Behind the in-pool flight of a ladder, two upright panels keep swimmers from passing along the pool wall, and this base holds their feet on the vinyl liner. Distances run from the edge of the ladder's foot toward the wall: the panels are 34 mm thick, with tenons 68 mm long centred at 158 mm and 90 mm long centred at 259 mm, which end 4.5 mm above the floor, take in water through an 11 mm hole in the middle of that end, have a round groove 1.7 mm deep in each face at 22 mm, and must snap in by hand. The ladder's foot is 42 mm high and has a recess under its edge, 12 mm high, 32 mm deep and 196 mm wide, with holes for 4.8 mm tapping screws (heads 9.1 mm wide and 4 mm high) 16 mm in and 55 mm either side of centre; the floor starts to rise at 390 mm, no climber stands on the base, it stays under water all season, and 20,000 are needed a year.

It is a flat shoe of HDPE, blown hollow, 42 mm high like the foot it joins and up to 196 mm wide, so that the panels can't easily rock it sideways. The round nose ends about 330 mm out, before the floor rises, and the edges are rounded to 8 mm for the liner.

Two pockets 37.5 mm deep take the tenons with 0.55 mm of play a side at the bottom. Round beads in their walls reach about 1.45 mm into the panels' grooves. The hot skin strips off the mould over a round bead.

A tongue 12 mm thick slides under the ladder's foot, and the parting steps down over it. Its two screws go in from below, with their heads sunk in recesses clear of the liner. There the skins are pressed into 5.5 mm of solid plastic. An 8 mm hole in the flank lets water in and a 3.5 mm vent lets air out. HDPE is lighter than water and a little air stays above the vent, so the base still lifts by about 1 N, and its two screws hold it down to the ladder's foot. Two more 8 mm holes, through the pockets' floors, let water into the panels.

The part in FreeCAD (millimetres):

```python
"""Barrier base. X runs toward the pool's wall, with the edge of the ladder's foot at x = -470; z = 0 is half-way up, 21 above the floor."""

from math import atan2, cos, degrees, radians, sin, sqrt, tan
import FreeCAD as App
import Part
from FreeCAD import Vector

WALL = 3.5  # mean wall of every blown piece, whose corners come out thinner
POOL = 1.8  # the melt rounds the inside corners
GAP = 0.5
CLEAR = 5.2
NECK_D = 10.5
FLOOD, VENT = 8, 3.5  # water goes in below and air out above, through holes too small for a child's finger
FLOOR, POCKET_PLAY, POCKET_DRAFT = 4.5, 0.55, 1  # pockets for the panels' tenons
BEAD_R = 6
BEAD_H = 2.3
BEAD_L = 22
SNAP_Z = 22
WELD = 5.5
FOOT_X = 531
FOOT_W = 122
FOOT_T = 42
LAP_L, LAP_T, LAP_SCREW_X, LAP_SCREW_Y = 30, 12, 16, 55  # lap joint with the ladder's foot
PANEL_T = 34
REAR_TENON, FRONT_TENON = (-312, 68), (-211, 90)  # middle and length
BASE_ROOT, BASE_W = FOOT_W / 2 - FOOT_X, 196
BASE_NOSE = -137
UP = Vector(0, 0, 1)
SIDES = (1, -1)


def slope_of(angle):
    return tan(radians(angle))


# An outline is a counterclockwise list of arcs (centre, radius, start angle, end angle),
# each tangent to the next or joined to it by a straight line.


def rounded_rect(origin, length, width, radius):
    x, y = length / 2 - radius, width / 2 - radius
    corners = [(x, y), (-x, y), (-x, -y), (x, -y)]
    return [(Vector(*origin) + Vector(cx, cy, 0), radius, 90 * i, 90 * i + 90) for i, (cx, cy) in enumerate(corners)]


def grown(outline, by):
    return [(centre, r + by, start, end) for centre, r, start, end in outline]


def arc_ends(arc):
    centre, r, start, end = arc
    return [centre + Vector(cos(radians(a)), sin(radians(a)), 0) * r for a in (start, end)]


def outline_face(outline):
    edges = []
    for i, arc in enumerate(outline):
        centre, r, start, end = arc
        last, first = arc_ends(outline[i - 1])[1], arc_ends(arc)[0]
        if last.distanceToPoint(first) > 1e-6:
            edges.append(Part.makeLine(last, first))
        edges.append(Part.makeCircle(r, centre, UP, start, end))
    return Part.Face(Part.Wire(edges))


def prism(outline, height, slope, radius=0):
    """A solid that narrows over its height (negative: downward) to a round edge."""
    tip = [(centre + UP * height, r, start, end) for centre, r, start, end in grown(outline, -abs(height) * slope_of(slope))]
    faces = [outline_face(outline), outline_face(tip)]
    for i, arc in enumerate(outline):
        centre, _, start, end = arc
        p, q = arc_ends(arc)[0], arc_ends(tip[i])[0]
        faces += Part.makeLine(p, q).revolve(centre, UP, end - start).Faces
        p0, q0 = arc_ends(outline[i - 1])[1], arc_ends(tip[i - 1])[1]
        if p0.distanceToPoint(p) > 1e-6:
            faces.append(Part.Face(Part.makePolygon([p0, p, q, q0, p0])))
    part = Part.Solid(Part.Shell(faces))
    if radius > 0:
        level = tip[0][0].z
        part = part.makeFillet(radius, [e for e in part.Edges if all(abs(v.Z - level) < 1e-4 for v in e.Vertexes)])
    return part


def slab(outline, thick, radius, skin, slope):
    """A round-edged plate, drafted both ways from the parting plane."""
    half = prism(grown(outline, -skin / cos(radians(slope))), thick / 2 - skin, slope, max(radius - skin, POOL))
    return half.fuse(half.mirror(Vector(0, 0, 0), UP)).removeSplitter()


def dent(outline, depth, skin, slope, blend=1):
    """Cutter for a drafted recess, whose outline lies 10 outside the face."""
    return prism(grown(outline, skin / cos(radians(slope)) + 10 * slope_of(slope)), -(10 + depth + skin), slope, blend * skin)


def rebate(points, width, skin):
    """A cutter that runs right across a piece, along Y."""
    profile = Part.Face(Part.makePolygon([Vector(x, width, z) for x, z in points + points[:1]]))
    if skin:
        profile = profile.makeOffset2D(skin, join=2)
    part = profile.extrude(Vector(0, -2 * width, 0))
    return part.makeFillet(1 + skin, [e for e in part.Edges if e.BoundBox.YLength > width])


def pocket_width(thick, z):
    return thick + 2 * (POCKET_PLAY + (z - FLOOR) * slope_of(POCKET_DRAFT))


def pocket(x, length, thick, skin):
    mouth = rounded_rect((x, 0, FOOT_T / 2 + 10), length + GAP, pocket_width(thick, FOOT_T), 4)
    return dent(mouth, FOOT_T - FLOOR, skin, POCKET_DRAFT)


def pocket_beads(x, thick, skin):
    """The two beads of a pocket, along X and either side of the tenon."""
    r, end = BEAD_R - skin, BEAD_L / 2
    k = r / sqrt(2)
    y = pocket_width(thick, SNAP_Z) / 2 + BEAD_R - BEAD_H
    middle = Vector(x, y, SNAP_Z - FOOT_T / 2)
    a, b, c, d, e, f = [
        middle + Vector(px, py, 0)
        for px, py in ((-end - r, 0), (-end - k, k), (-end, r), (end, r), (end + k, k), (end + r, 0))
    ]
    profile = Part.Wire([Part.Arc(a, b, c).toShape(), Part.makeLine(c, d), Part.Arc(d, e, f).toShape(), Part.makeLine(f, a)])
    bead = Part.Face(profile).revolve(middle, Vector(1, 0, 0), 360)
    return [bead, bead.mirror(Vector(0, 0, 0), Vector(0, 1, 0))]


def base_rebate(skin):
    """It leaves the tongue that reaches under the ladder's foot."""
    floor = LAP_T - FOOT_T / 2
    return rebate([(BASE_ROOT - 2 * LAP_L, floor), (BASE_ROOT, floor), (BASE_ROOT + 2, FOOT_T), (BASE_ROOT - 2 * LAP_L, FOOT_T)], BASE_W, skin)


def screw_sink(x, y, skin):
    """Cutter for the drafted recess under a lap screw, 16 wide at the face."""
    slope = radians(15)
    low, top = -FOOT_T / 2 - 10, LAP_T - WELD - FOOT_T / 2 + skin
    mouth = 8 + skin / cos(slope) + 10 * tan(slope)
    tip = mouth - (top - low) * tan(slope)
    bend = tip + skin * (tan(slope) - 1 / cos(slope))  # middle of the round edge

    def on_edge(angle):
        return Vector(x, y + bend + skin * cos(angle), top - skin + skin * sin(angle))

    foot, head = Vector(x, y, low), Vector(x, y, top)
    corner, wall_end, roof_end = Vector(x, y + mouth, low), on_edge(slope), Vector(x, y + bend, top)
    edges = [Part.makeLine(foot, corner), Part.makeLine(corner, wall_end)]
    if skin:
        edges.append(Part.Arc(wall_end, on_edge((slope + radians(90)) / 2), roof_end).toShape())
    edges += [Part.makeLine(roof_end, head), Part.makeLine(head, foot)]
    half = Part.Face(Part.Wire(edges))

    round_end = half.revolve(foot, Vector(0, 0, -1), 180)
    flank = half.extrude(Vector(-32, 0, 0))
    return round_end.multiFuse([flank, flank.mirror(foot, Vector(0, 1, 0))]).removeSplitter()


LAP_SCREWS = [(BASE_ROOT - LAP_SCREW_X, y * LAP_SCREW_Y) for y in SIDES]


def barrier_base_outline():
    root, nose = BASE_ROOT - LAP_L, BASE_NOSE - 28
    side = Part.Circle(Vector(root, BASE_W / 2 - 6, 0), Vector(BASE_ROOT + 45, BASE_W / 2, 0), Vector(nose, 40, 0))
    x, y, r = side.Center.x, side.Center.y, side.Radius
    turn = atan2(40 - y, nose - x)  # where the side runs into the nose
    corner_x = root + 14
    corner_y = y + sqrt((r - 14) ** 2 - (corner_x - x) ** 2)
    bend = degrees(atan2(corner_y - y, corner_x - x))  # where it runs into the corner
    nose_at, nose_r = Vector(nose - 40 / tan(turn), 0, 0), 40 / sin(turn)
    turn = degrees(turn)
    return [
        (nose_at, nose_r, -turn, turn),
        (Vector(x, y, 0), r, turn, bend),
        (Vector(corner_x, corner_y, 0), 14, bend, 180),
        (Vector(corner_x, -corner_y, 0), 14, 180, 360 - bend),
        (Vector(x, -y, 0), r, 360 - bend, 360 - turn),
    ]


def barrier_base_form(skin):
    top = FOOT_T / 2
    base = slab(barrier_base_outline(), FOOT_T, 8, skin, 5)
    for x, length in (REAR_TENON, FRONT_TENON):
        base = base.cut(pocket(x, length, PANEL_T, skin))

    lead = rounded_rect((REAR_TENON[0] - 58, 0, top + 10), 110, PANEL_T, 10)
    base = base.cut(base_rebate(skin)).cut(dent(lead, 10, skin, 10, 1.15))
    for x, y in LAP_SCREWS:  # open to the tongue's end
        base = base.cut(screw_sink(x, y, skin))

    for x, _ in (REAR_TENON, FRONT_TENON):
        for bead in pocket_beads(x, PANEL_T, skin):
            base = base.fuse(bead)
    base = base.removeSplitter()
    if skin:
        # the outlines of the beads on the pocket walls
        wall, level = pocket_width(PANEL_T, SNAP_Z) / 2 + skin, SNAP_Z - top
        outlines = [
            e
            for e in base.Edges
            if abs(abs(e.CenterOfMass.y) - wall) < 0.2
            and abs(e.CenterOfMass.z - level) < BEAD_R
            and e.BoundBox.ZLength < 2 * BEAD_R
        ]
        base = base.makeFillet(skin, outlines)
    return base


BARRIER_BASE_HOLES = [
    *[((*at, LAP_T - WELD - FOOT_T / 2), UP, CLEAR, 8) for at in LAP_SCREWS],
    *[((x, 0, -FOOT_T / 2), UP, FLOOD, 7) for x, _ in (REAR_TENON, FRONT_TENON)],
    ((BASE_ROOT + 1, 0, FOOT_T / 2 - 7), Vector(1, 0, 0), VENT, 6),
    ((BASE_ROOT + 45, BASE_W / 2, 0), Vector(0, -1, 0), FLOOD, 6),
]

outside, room = barrier_base_form(0), barrier_base_form(WALL)

neck_at, neck_way = BARRIER_BASE_HOLES[-1][:2]
stub = Part.makeCylinder(NECK_D / 2, 4, Vector(*neck_at), neck_way)
part = outside.fuse(stub).cut(room)
for at, way, d, depth in BARRIER_BASE_HOLES:
    drill = Part.makeCylinder(d / 2, depth + 2, Vector(*at) - way * 2, way)
    part = part.cut(drill)

result = part.removeSplitter()
Part.show(result)
```
